A robot's hollow lower arm has a round opening at its shoulder end, through which the clamping screws are reached. This part closes it against spatter and dust, and lets two cables, 11 and 9 mm thick, in at the middle. The opening is Ø112 mm, in a flat machined face of Ø140 mm with four M4 threads on Ø124 mm, all centred on the shoulder axis. A split rubber grommet grips the cables and snaps into a Ø42 mm hole in a 3 mm panel. The only loads are the cables' tug and a knock. The arm swings fast, so weight counts. 800 a year.

Nothing here needs more than a flat disc, so it is laser-cut from 6061 sheet and powder coated. The grommet asks for 3 mm, and that is also stiff enough over the opening. In aluminium the cap weighs about 0.1 kg; steel would weigh three times as much. The shoulder's drive would hardly feel that, as the cap is centred on its axis, but it is 0.2 kg that the robot needn't carry.

The outside is Ø136 mm. It overlaps the opening by 12 mm all round, which gives a wide band for liquid gasket, and stays 2 mm inside the machined face. Four 4.5 mm holes on Ø124 mm take the M4 screws, with nearly 4 mm of metal outside each. The 42 mm hole sits in the middle, so the cables enter close to the axis and twist rather than swing as the arm turns.

CAD program (build123d, mm):

```python
"""Lower hub cap."""

from functools import cache
from types import SimpleNamespace as Sizes
from build123d import *

CLEAR = {3: 3.4, 4: 4.5, 5: 5.5, 6: 6.6, 8: 9, 10: 11}
J2_RV = Sizes(od=159, flange=20, body=136, back=24, front=36, carrier=118, face=42, pcd=147, n=12, screw=6, out_pcd=92, out_n=8, out_start=22.5, out_screw=10, bore=26, ratio=126, kg=6.3)
TRUNKS = {"power": -6, "signal": 5}  # how far each lies behind the middle of the hubs
HARNESS = {"J1 power": (9, 60), "J2 power": (9, 0), "power": (11, 300), "signal": (9, 240), "J1 encoder": (6, 180), "J2 encoder": (6, 120)}  # diameter, and an angle that this part doesn't use
HARNESS_GROMMET = Sizes(bore=36, hole=42, lip=50, barb=50, wall=3, dome=7, ways=[(aside, 0, HARNESS[trunk][0]) for trunk, aside in TRUNKS.items()])
J2_SEAT_X = 15
LOWER_HUB = Sizes(s=0, rv=J2_RV, seat=J2_SEAT_X, recess=3, skirt=0, boss=140, web=15, pocket=112, cap=136, pcd=124, ring=(110, 72), screw_l=35)
CAP_T = 3
UP = (Align.CENTER, Align.CENTER, Align.MIN)


def hub_cap(hub):
    with BuildPart() as cap:
        Cylinder(hub.cap / 2, CAP_T, align=UP)
        Hole(HARNESS_GROMMET.hole / 2)
        with PolarLocations(hub.pcd / 2, 4, 45):
            Hole(CLEAR[4] / 2)
    return cap.part


@cache
def make_lower_hub_cap():
    return hub_cap(LOWER_HUB)


result = make_lower_hub_cap()
```
